Seal the joint between a terminal box and its lid against oily coolant spray, IP65, at up to about 100 °C. The box rim is flat, 55 x 88 outside with 4 mm walls. Its corners are filled by bosses round M3 screws that stand 45 x 78 apart; each boss reaches 6 mm inward from its screw. The lid is flat too, and rests on four metal pads at the corners that reach 3 mm inward from the screws and hold the faces 0.8 mm apart. The lid comes off for service and goes back on. 5,000 are needed each year.

Both faces are flat and their gap is fixed, so a flat ring cut from sheet is enough; a steel-rule die is cheap at this volume. A sheet of 1 mm is squeezed by 0.2, or 20%, which takes up small errors in the faces without pushing the rubber out. Ordinary sheet of this thickness may be 0.2 thinner, which would leave no squeeze at all and a leaking lid, so it must be ordered to 1 ± 0.1 mm; the squeeze is then 11 to 27%. NBR stands oil and coolant at this temperature.

The ring follows the rim at its full 4 mm width. At each corner it passes inside the screw, between 3.2 and 6 mm from it, so it is 2.8 wide there. The screw holes then lie outside the sealed room and need no seal of their own. The 0.2 mm beside each pad also makes the pads locate the gasket while the lid is closed.

The part in CadQuery (millimetres):

```python
"""Lid gasket. As cut, before it is squeezed. It passes inside the four pads of the lid, which locate it."""

import cadquery as cq

BOX_W = 55
BOX_Z = (-301.5, -213.5)
BOX_WALL = 4
BOX_L = BOX_Z[1] - BOX_Z[0]
LID_SCREWS = (45, 78)
GASKET_T = 1
LID_NOTCH = 4
LID_PAD, LID_BOSS = 3, 6  # pad and box boss reach so far in from each screw
GASKET_NOTCH = LID_PAD + 0.2


def notched(wall, boss):
    """The box's plan, drawn in by wall, with a notch that passes each lid screw at the distance boss."""
    width, length = BOX_W - 2 * wall, BOX_L - 2 * wall
    notch_width, notch_length = LID_SCREWS[0] - 2 * boss, LID_SCREWS[1] - 2 * boss
    return (
        cq.Workplane("XY")
        .rect(width, notch_length)
        .extrude(GASKET_T)
        .union(cq.Workplane("XY").rect(notch_width, length).extrude(GASKET_T))
        .edges("|Z except (>X or <X or >Y or <Y)")
        .fillet(LID_NOTCH - 0.5)
        .edges("|Z and (>X or <X or >Y or <Y)")
        .fillet(1.2)
    )


gasket = notched(0, GASKET_NOTCH).cut(notched(BOX_WALL, LID_BOSS))

result = gasket
```
